Behind the solar and battery circuit board of a wall-hung inverter lies the earthed aluminium back of its case. Solder pins at up to 1000 V DC, with surges of 6 kV, end 11.5 mm from that metal. The air gap insulates them, but we want a second barrier on the metal in case a wire clipping or loose strand gets into the gap.

The board is 146 × 200 mm, and its large pins come no nearer than 3.9 mm to its edge. From its lower left corner, seen from the front, standoffs 7.1 mm in diameter rise from the back at (21, 5.5), (69, 5.5), (139, 7), (21, 74), (139, 74), (80, 137.5), (18, 139.5) and (140, 140). They are in place before this part goes in.

There is 8 mm free to the left of the board and 6 mm to the right. The sealed case runs at about 60 °C inside, and the part must not feed a fire. Yearly need: 50,000.

A flat barrier on a flat back needs no moulding: this is adhesive polycarbonate sheet, cut on a steel-rule die. The V0 grade puts itself out, and polycarbonate keeps its shape at 60 °C. The adhesive holds it to the metal, so it takes up none of the gap beyond its own thickness and cannot drift against the pins.

It is 0.5 mm thick. At a cautious 15 kV/mm that stands 0.5 × 15 = 7.5 kV, above the 6 kV surge, and leaves 11 mm of air to the pins.

The outline repeats the board's 146 × 200 mm, with 2 mm corners. Every large pin therefore has at least 3.9 mm of sheet beyond it, and the sheet stays clear of the side wall and the next board.

Eight holes of 7.5 mm drop over the 7.1 mm standoffs with 0.2 mm a side. They also locate the sheet while it is stuck down.

CAD program (OpenSCAD, mm):

```openscad
// DC insulator. Its origin is the middle of the face that sticks to the case's back, and z points to the front.
// The places below are the inverter's own; in them the board's lower left corner is (-190, 109).

$fn = 96;

BOARD_R = 2;
DC_BOARD = [-190, 109, -44, 309];
INSULATOR_T = 0.5;  // sheets on the case's back
INSULATOR_HOLE = 7.5;
PLATE_POSTS = [[-169, 183], [-51, 183], [-110, 246.5], [169, 183]];
DC_BOARD_SCREWS = [[-172, 248.5], [-50, 249]];
SHIELD_POSTS = [[-169, 114.5], [-121, 114.5], [-51, 116], [-31, 116], [95, 116]];  // of these and of the plate posts, the first three are this board's
DC_STANDOFFS = concat(
    DC_BOARD_SCREWS,
    [for (i = [0:2]) SHIELD_POSTS[i]],
    [for (i = [0:2]) PLATE_POSTS[i]]
);

function middle(box) = [(box[0] + box[2]) / 2, (box[1] + box[3]) / 2];

function extent(box) = [box[2] - box[0], box[3] - box[1]];

module board(box, thickness, places, d) {
    linear_extrude(thickness)
        difference() {
            offset(r = BOARD_R)
                square(extent(box) - 2 * [BOARD_R, BOARD_R], center = true);
            for (p = places)
                translate(p - middle(box))
                    circle(d = d);
        }
}

board(DC_BOARD, INSULATOR_T, DC_STANDOFFS, INSULATOR_HOLE);
```
